Aft closure of a pressure hull: 102 bar of sea outside, part vacuum inside. Thirty a year. In mm, x forward from the fairing seam, y port, z up; angles from the top.

- Hull: rim at x −20, bore 224; O-ring groove at radius 114 to 118.8; eight M4 threads at radius 122.3, from 22.5° every 45°.
- Fairings: M5 screws from outside at those angles, at x −27 (inside radius 141.75) and −91 (145.5).
- Oil manifold, put in from the front: aft face at x −134, outline radius 108.9 but below z 97 wherever y is within ±42, M4 screws at radius 103.5, ±45° and ±100°.
- Sensor post on top, x −72: 12.1 stem, 42 flange seated at z 124, M4 screws at y ±16.
- Aft wall (y, z): 16 bladder stem (0, −35); M8×1 fittings (−18, 40), (±42, −15); M6×1 (18, 40), (±41, 16); M4 anode screw (0, 8).

Turned from 6061-T6 bar, milled and hard anodised, the cap is one piece, so only its rim and its fittings need seals. The anode's thread is masked from the anodising, which would insulate the anode from the cap.

The aft wall is flat inside and 26 mm thick. Over its 77 mm radius the sea bends it to about 1.25 × 10.2 × (77 / 26)² = 112 MPa. Holes roughly double that locally, close enough to the metal's 240 MPa yield to call for a pressure test. The skirt is 8.5 mm thick: 10.2 × 117.5 / 8.5 = 141 MPa.

The sensor post's bore would weaken that skirt. A boss outside and a pad inside make the wall 22 mm thick there.

Turning leaves rings, from which the mill cuts two rows of eight lugs, 18 mm wide and 14 long. Their tips stop 0.2 and 0.3 mm short of the fairings. Ways of 9.2 mm through the aft lugs let the hull screws and their driver past. An internal ledge at x = −134 seats the manifold.

The part in FreeCAD (millimetres):

```python
"""Endcap."""

import FreeCAD as App
import Part
from FreeCAD import Vector
from math import acos, copysign, cos, degrees, radians, sin, sqrt

FORE = Vector(1, 0, 0)
AFT = Vector(-1, 0, 0)
DOWN = Vector(0, 0, -1)
PITCH = {2: 0.4, 2.5: 0.45, 3: 0.5, 4: 0.7, 5: 0.8, 6: 1, 8: 1.25, 10: 1.5, 12: 1.75}
CLEARANCE = {2: 2.4, 2.5: 2.9, 3: 3.4, 4: 4.5, 5: 5.5, 6: 6.6}
SINK = 2.24  # ISO 10642 head across, in diameters
EDGE = 0.5  # lead-in chamfer of bores, spigots and seats


def drilling(at, along, d, depth, sink=0, thread=0, pitch=0, lead=1.5):
    """The cutter of a hole; it starts a little above its mouth, which may be curved."""
    r, core = d / 2, (d - pitch) / 2
    mouth = [(sink / 2 + lead / 2, -lead / 2), (r, sink / 2 - r)] if sink else [(r, -lead)]
    floor = [(r, thread), (core, thread), (core, depth)] if 0 < thread < depth else [(r, depth)]
    rim = [(0, mouth[0][1]), *mouth, *floor, (0, depth), (0, mouth[0][1])]
    cutter = Part.Face(Part.makePolygon([Vector(a, 0, b) for a, b in rim])).revolve(Vector(0, 0, 0), Vector(0, 0, 1), 360)
    cutter.Placement = App.Placement(at, App.Rotation(Vector(0, 0, 1), along))
    return cutter


def clearance(at, along, size, depth, sunk=False):
    return drilling(at, along, CLEARANCE[size], depth, sink=sunk * SINK * size, lead=2)


def tapped(at, along, size, depth, through=False):
    pitch = PITCH[size]
    return drilling(at, along, size, depth + (0 if through else 3 * pitch), thread=depth, pitch=pitch)


def bored(at, along, d, depth, sink=0):
    return drilling(at, along, d, depth, sink)


def radial(angle):
    return Vector(0, sin(radians(angle)), cos(radians(angle)))


def around(x, r, angle):
    return Vector(x, 0, 0) + radial(angle) * r


def angles(count, first=0):
    return [first + 360 * k / count for k in range(count)]


def outlined(curves):
    """The face inside a closed chain of curves."""
    return Part.Face(Part.Wire([c.toShape() for c in curves]))


def lathed(outside):
    """A solid round piece from the (x, r) points of its outside, rising along X.

    A third number is the radius of the arc that ends there, + for a left turn.
    """
    points = [*outside, (outside[-1][0], 0), (outside[0][0], 0)]
    curves = []
    for a, b in zip(points, [*points[1:], points[0]]):
        start, end = Vector(a[0], a[1], 0), Vector(b[0], b[1], 0)
        if len(b) == 3:
            chord = end - start
            sagitta = copysign(abs(b[2]) - sqrt(b[2]**2 - chord.Length**2 / 4), b[2])
            middle = (start + end) * 0.5 + Vector(chord.y, -chord.x, 0) * (sagitta / chord.Length)
            curves.append(Part.Arc(start, middle, end))
        else:
            curves.append(Part.LineSegment(start, end))
    return outlined(curves).revolve(Vector(0, 0, 0), FORE, 360)


BODY_R, SKIN = 150, 5.5  # wall of the fairings
SEAT_STOCK = 1  # a moulding's wall and shrinkage scatter, so every face of it that fits is milled by this much
SEAT_WALL = SKIN - SEAT_STOCK
SPIGOT_R = BODY_R - SEAT_WALL - 0.25
SPIGOT_BORE = SPIGOT_R + 2 * SEAT_STOCK - SKIN
FAIRING_ROWS, FAIRING_ANGLES = (-27, -91), angles(8, 22.5)
SAIL_X = -72
HULL_R = 127
RING_R = 112
ROOT_R = 5
PILOT_R = RING_R - 0.08
PILOT_L = 4
MAIN_SCREW_R = 122.3
HULL_ANGLES = angles(8, 22.5)
ENDCAP_FACE = -20
ENDCAP_R, ENDCAP_BORE, DECK_X, ENDCAP_BACK, ENDCAP_FLOOR = 117.5, 109, -134, -216, -190
LEDGE_R = 99  # of the manifold's seat
LUG_W, LUG_L, LUG_FILLET = 18, 14, 8.5
LUGS = [(FAIRING_ROWS[0], SPIGOT_BORE - 0.2, HULL_R), (FAIRING_ROWS[1], BODY_R - SEAT_WALL - 0.3, ENDCAP_R + EDGE)]  # x, tip, root
ENDCAP_DOME = [(ENDCAP_BACK, 58), (DECK_X - 2, ENDCAP_R, -100)]
ENDCAP_PILOT = [(ENDCAP_FACE, PILOT_R), (ENDCAP_FACE + PILOT_L - EDGE, PILOT_R), (ENDCAP_FACE + PILOT_L, PILOT_R - EDGE)]
ENDCAP_ROOT = [(ENDCAP_FACE - LUG_L - ROOT_R, ENDCAP_R), (ENDCAP_FACE - LUG_L, ENDCAP_R + ROOT_R, ROOT_R), (ENDCAP_FACE, ENDCAP_R + ROOT_R)]
ENDCAP_INSIDE = [(ENDCAP_FLOOR, 77), (DECK_X - 32, LEDGE_R, -90), (DECK_X, LEDGE_R), (DECK_X, ENDCAP_BORE), (ENDCAP_FACE + PILOT_L - EDGE, ENDCAP_BORE), (ENDCAP_FACE + PILOT_L, ENDCAP_BORE + EDGE)]
DECK_SCREW_R, DECK_ANGLES = 103.5, (45, 100, -45, -100)
BLADDER_Z, ANODE_Z = -35, 8
ANTENNA_PORT, CONSOLE_PORT, SENSOR_PORTS, RELIEF_PORT, PRESSURE_PORT = (-18, 40), (18, 40), [(41, 16), (-41, 16)], (42, -15), (-42, -15)
FITTING_PORTS, SOCKET_PORTS = [ANTENNA_PORT, RELIEF_PORT, PRESSURE_PORT], [*SENSOR_PORTS, CONSOLE_PORT]
FITTING_THREAD = 8
SOCKET_THREAD = 6
SAIL_SEAT, SAIL_BORE, SAIL_SCREW_Y = 124, 12.2, 16  # bore for AS568-012
SAIL_GLAND_R, SAIL_GLAND_W, SAIL_GLAND_DEEP = 7.8, 2.4, 1.35  # face gland for AS568-016, whose inner wall backs the ring against the sea
BOSS_R, BOSS_X, BOSS_BLEND = 128, (FAIRING_ROWS[1] + LUG_L / 2, SAIL_X + 24), 40
PAD_Z, PAD_X, PAD_BLEND = 102, (SAIL_X - 22, SAIL_X + 22), 20
ENDCAP_WALL = ENDCAP_FLOOR - ENDCAP_BACK
ENDCAP_SCREW_HOLES = [clearance(around(ENDCAP_FACE - LUG_L, MAIN_SCREW_R, a), FORE, 4, LUG_L, sunk=True) for a in HULL_ANGLES]
ENDCAP_SCREW_WAYS = [bored(around(BOSS_X[0] - LUG_L, MAIN_SCREW_R, a), FORE, 9.2, ENDCAP_FACE - BOSS_X[0]) for a in HULL_ANGLES]  # screw and driver pass through the aft lugs
ENDCAP_AFT_HOLES = [*(tapped(Vector(ENDCAP_BACK, *at), FORE, size, ENDCAP_WALL, through=True) for ports, size in ((FITTING_PORTS, FITTING_THREAD), (SOCKET_PORTS, SOCKET_THREAD)) for at in ports),
                    bored(Vector(ENDCAP_BACK, 0, BLADDER_Z), FORE, 16.1, ENDCAP_WALL, sink=17), tapped(Vector(ENDCAP_BACK, 0, ANODE_Z), FORE, 4, 7.5)]
DECK_HOLES = [tapped(around(DECK_X, DECK_SCREW_R, a), AFT, 4, 8.2) for a in DECK_ANGLES]
SAIL_HOLES = [bored(Vector(SAIL_X, 0, SAIL_SEAT), DOWN, SAIL_BORE, SAIL_SEAT - PAD_Z, SAIL_BORE + 0.8), *(tapped(Vector(SAIL_X, side * SAIL_SCREW_Y, SAIL_SEAT), DOWN, 4, 8.2) for side in (1, -1))]
LUG_HOLES = [tapped(around(x, tip, a), radial(a) * -1, 5, deep) for (x, tip, _), deep in zip(LUGS, (10, 12.5)) for a in FAIRING_ANGLES]


def lug_flank(tip, root, angle, side):
    """The points down one flank of a lug: its tip, then the start, middle and end of the fillet at its root."""
    out, way = radial(angle), radial(angle + 90) * side
    half = LUG_W / 2
    reach = root + LUG_FILLET
    centre = out * sqrt(reach**2 - (half + LUG_FILLET)**2) + way * (half + LUG_FILLET)
    bisector = way + centre * (1 / reach)
    return (out * sqrt(tip**2 - half**2) + way * half,
            centre - way * LUG_FILLET,
            centre - bisector * (LUG_FILLET / bisector.Length),
            centre * (root / reach))


def lug_ring(x, tip, root, web=0):
    """Eight lugs on a ring; web: the radius that is left between the two upper ones."""
    step = 360 / len(FAIRING_ANGLES)
    roots = [root] * (len(FAIRING_ANGLES) - 1) + [web or root]  # after each lug
    curves = []
    for k, a in enumerate(FAIRING_ANGLES):
        near = lug_flank(tip, roots[k - 1], a, -1)
        far = lug_flank(tip, roots[k], a, 1)
        following = lug_flank(tip, roots[k], a + step, -1)
        curves += [
            Part.Arc(near[3], near[2], near[1]),
            Part.LineSegment(near[1], near[0]),
            Part.Arc(near[0], radial(a) * tip, far[0]),
            Part.LineSegment(far[0], far[1]),
            Part.Arc(far[1], far[2], far[3]),
            Part.Arc(far[3], radial(a + step / 2) * roots[k], following[3]),
        ]
    return outlined(curves).extrude(FORE * LUG_L).translated(Vector(x - LUG_L / 2, 0, 0))


def sail_boss():
    """Its flanks blend into the wall just short of the two upper screws."""
    x, length, half = BOSS_X[0], BOSS_X[1] - BOSS_X[0], FAIRING_ANGLES[0]
    hub, left, right = Vector(x, 0, 0), around(x, BOSS_R, -half), around(x, BOSS_R, half)
    boss = outlined([
        Part.LineSegment(hub, left),
        Part.Arc(left, around(x, BOSS_R, 0), right),
        Part.LineSegment(right, hub),
    ]).extrude(FORE * length)
    for side in (1, -1):
        boss = boss.cut(Part.makeCylinder(BOSS_BLEND, length, around(x, ENDCAP_R + BOSS_BLEND - 0.02, side * half), FORE))
    return boss


def sail_pad():
    reach = ENDCAP_BORE - PAD_BLEND + 0.02
    blend = degrees(acos((PAD_Z - PAD_BLEND) / reach))
    x, top = PAD_X[0], ENDCAP_R - 1
    # each side: end of the flat, middle and end of the blend, outer corner
    left, right = [(around(x, reach, a) + radial(0) * PAD_BLEND,
                    around(x, reach, a) + radial(a / 2) * PAD_BLEND,
                    around(x, reach + PAD_BLEND, a),
                    around(x, top, a)) for a in (-blend, blend)]
    return outlined([
        Part.LineSegment(left[0], right[0]),
        Part.Arc(right[0], right[1], right[2]),
        Part.LineSegment(right[2], right[3]),
        Part.Arc(right[3], around(x, top, 0), left[3]),
        Part.LineSegment(left[3], left[2]),
        Part.Arc(left[2], left[1], left[0]),
    ]).extrude(FORE * (PAD_X[1] - PAD_X[0]))


part = lathed([*ENDCAP_DOME, *ENDCAP_ROOT, *ENDCAP_PILOT])
part = part.multiFuse([lug_ring(x, tip, root, web) for (x, tip, root), web in zip(LUGS, (0, BOSS_R))]).removeSplitter()
part = part.fuse(sail_boss()).removeSplitter()
seat_w = 2 * sqrt(BOSS_R**2 - SAIL_SEAT**2) + 2
part = part.cut(Part.makeBox(BODY_R, seat_w, BODY_R, Vector(BOSS_X[1] - BODY_R, -seat_w / 2, SAIL_SEAT)))
part = part.cut(lathed(ENDCAP_INSIDE))
part = part.fuse(sail_pad()).removeSplitter()
gland_floor = Vector(SAIL_X, 0, SAIL_SEAT - SAIL_GLAND_DEEP)
gland = Part.makeCylinder(SAIL_GLAND_R + SAIL_GLAND_W, SAIL_GLAND_DEEP, gland_floor)
part = part.cut(gland.cut(Part.makeCylinder(SAIL_GLAND_R, SAIL_GLAND_DEEP, gland_floor)))
for cutter in ENDCAP_SCREW_HOLES + ENDCAP_SCREW_WAYS + ENDCAP_AFT_HOLES + DECK_HOLES + SAIL_HOLES + LUG_HOLES:
    part = part.cut(cutter)

result = part.removeSplitter()
Part.show(result)
```
